This pin stops a robot joint when power fails, by standing in the way of a three-armed star on the motor shaft. Heights are from the motor's rear plate, on the pin's axis.

The star's arms, 52 HRC, sweep between 3.2 and 4.7 mm and end 3.2 mm short of the axis. A fixed 5 mm reamed hole guides the pin from 5.8 to 13 mm; the face round its mouth, at 5.2 mm, is the upper stop. A 6 mm coil spring pushes up from a pocket in the plate with 0.9 to 1.4 N. With power on, a solenoid rod presses on the upper end and holds it at 11.5 mm. Travel is 2.4 mm.

An arm may strike with up to 900 N (estimated), at any attitude of the joint. It runs dry. Yearly need: 30,000.

The arms must pass the stem freely, yet meet something solid once the pin rises. So the pin has a 12 mm head on a 4.96 mm stem. The head reaches 2.8 mm under the arms' tips, and being round it needs no keying.

Released, the head's top lies 0.4 mm below the star. Raised by 2.4 mm it spans 2.8 to 5.2 mm, so the arm's full thickness meets its straight side. The 0.5 mm chamfer above lets an arm that only grazes it push the pin back down, ready for the next gap.

A blow of 900 N acts 1.85 mm below the guide: 1,665 N mm on a 4.96 mm stem is about 140 MPa. A 0.5 mm radius eases the corner between stem and head. Strength is ample; wear against hardened arms decides the material, so the pin is turned from 42CrMo4, hardened and ground. It weighs about 3.4 g, which the spring lifts even upside down.

The part in build123d (millimetres):

```python
"""Brake pin."""

import math
from build123d import *

LEAD = 0.5  # lead-in chamfer
PLAY = 0.02  # on the stem's radius, in its guide
STAR_UP = 3.2
PIN_D = 5
PIN_HEAD = 12
PIN_HEAD_THICK = 2.4
PIN_IDLE = 0.4
PIN_TOP = 11.5


def tan(degrees):
    return math.tan(math.radians(degrees))


class Round(float):
    """The radius of a profile's corner."""


def corner_points(profile):
    """The points of each corner of a closed profile, in which (r, z, c) has a chamfer c, and (r, z, Round(c)) a radius."""
    for before, here, after in zip(profile[-1:] + profile, profile, profile[1:] + profile):
        at = Vector(here[:2])
        a, b = ((Vector(other[:2]) - at).normalized() for other in (before, after))
        if len(here) == 2:
            points = [at]
        elif isinstance(here[2], Round):
            half = a.get_angle(b) / 2
            centre = at + (a + b).normalized() * (here[2] / math.sin(math.radians(half)))
            spoke = at + a * (here[2] / tan(half)) - centre
            points = [centre + spoke.rotate(Axis.Z, math.copysign(180 - 2 * half, b.cross(a).Z) * k / 6) for k in range(7)]
        else:
            points = [at + a * here[2], at + b * here[2]]
        yield [(p.X, p.Y) for p in points]


def outline(profile, plane=Plane.XZ):
    points = list(corner_points(profile))
    with BuildSketch(plane) as sketch:
        with BuildLine():
            for here, after in zip(points, points[1:] + points):
                if len(here) == 2:
                    Line(here)
                elif len(here) > 2:
                    ThreePointArc(here[::3])
                Line(here[-1], after[0])
        make_face()
    return sketch.sketch


PIN_FOOT = STAR_UP - PIN_IDLE - PIN_HEAD_THICK


def brake_pin_profile():
    """From the rear plate's top, with the brake released: the head lies under the star. An arm that only grazes its chamfer pushes it back for the next gap."""
    stem, head = PIN_D / 2 - PLAY, STAR_UP - PIN_IDLE
    return [(0, PIN_FOOT), (PIN_HEAD / 2, PIN_FOOT), (PIN_HEAD / 2, head, LEAD), (stem, head, Round(LEAD)), (stem, PIN_TOP, 0.3), (0, PIN_TOP)]


profile = brake_pin_profile()

with BuildPart() as part:
    revolve(outline(profile), Axis.Z)

result = part.part
```
